- Fills the space between a 35 kV cable and the connector body pushed over it, and keeps air and water out of both faces.
- Cable insulation: 38.5 to 45.2 mm across. Body bore: 60 mm, with a 67 mm mouth.
- Datum: the flat top of a conductive stress cone that is bonded to this part; heights toward the cable's end. The cone's face leaves the cable bore on a tangent 30 mm below the datum, curves out at 50 mm radius to about 54 mm across, and runs flat from there to the outside.
- The body's live shield starts at 88 mm. This part must reach past that even when it sits 15 mm low. A stop in the body lies at 121 mm; the part may sit up to 10 mm high.
- Both fits are made by hand with grease, at 400 N or less.
- 21.1 kV to earth, -40 to +65 C. Output: 30,000 a year.

The sleeve must insulate and follow a 6.7 mm range of cables, so it is insulating EPDM. I make it soft, 50 Shore A, because the largest cable sets the push; I estimate 320 N there, still to be tested.

The bore is 36.5 mm, 2 mm under the smallest cable. The outside is 61 mm. Rubber keeps its volume, so on the cable it swells to 62.2 mm at least and 66.6 mm at most. It is therefore always tight in the 60 mm bore and still enters the 67 mm mouth.

The top is 111 mm above the datum. Sitting 15 mm low, it still reaches 8 mm into the live shield; sitting 10 mm high, it just meets the stop. A 3 mm radius at the top helps it into the body.

The lower end follows the stress cone's curve down to a thin edge. A loose joint there would trap air in the field, so the sleeve is moulded directly over the cone. One mandrel runs through both, and no parting line runs along the sealing face.

CAD program (FreeCAD, mm):

```python
"""Adapter sleeve."""

import math

import FreeCAD as App
import Part
from FreeCAD import Vector

ADAPTER_D, SLEEVE_L, SLEEVE_NOSE = 61, 111, 3
ADAPTER_BORE = 36.5
FLARE_Z, FLARE_R, FLARE_BLEND = -20, 27, 50


def section(*corners):
    """A face in the XZ plane; a corner is (x, z), or (x, z, radius) if it is rounded. The first one is sharp."""
    points = [Vector(corner[0], 0, corner[1]) for corner in corners]
    edges = []
    last = points[0]

    def line_to(point):
        if not last.isEqual(point, 1e-6):
            edges.append(Part.LineSegment(last, point).toShape())

    for i in range(1, len(corners)):
        point = points[i]
        if len(corners[i]) == 2:
            line_to(point)
            last = point
            continue
        radius = corners[i][2]
        back = (points[i - 1] - point).normalize()
        ahead = (points[(i + 1) % len(points)] - point).normalize()
        half = back.getAngle(ahead) / 2
        reach = radius / math.tan(half)
        start, end = point + back * reach, point + ahead * reach
        middle = point + (back + ahead).normalize() * (radius / math.sin(half) - radius)
        line_to(start)
        edges.append(Part.Arc(start, middle, end).toShape())
        last = end
    line_to(points[0])
    return Part.Face(Part.Wire(edges))


def flare():
    """The corners of the bonded face between stress cone and sleeve, which leaves the bore on a tangent."""
    bore = ADAPTER_BORE / 2
    slope = math.atan2(FLARE_R - bore, -FLARE_Z)
    tip = FLARE_Z - FLARE_BLEND * math.tan(slope / 2)
    return (bore, tip), (bore, FLARE_Z, FLARE_BLEND), (FLARE_R, 0, 3), (ADAPTER_D / 2, 0)


profile = section(*flare(), (ADAPTER_D / 2, SLEEVE_L, SLEEVE_NOSE), (ADAPTER_BORE / 2, SLEEVE_L))
sleeve = profile.revolve(Vector(0, 0, 0), Vector(0, 0, 1), 360)

result = sleeve
Part.show(result)
```
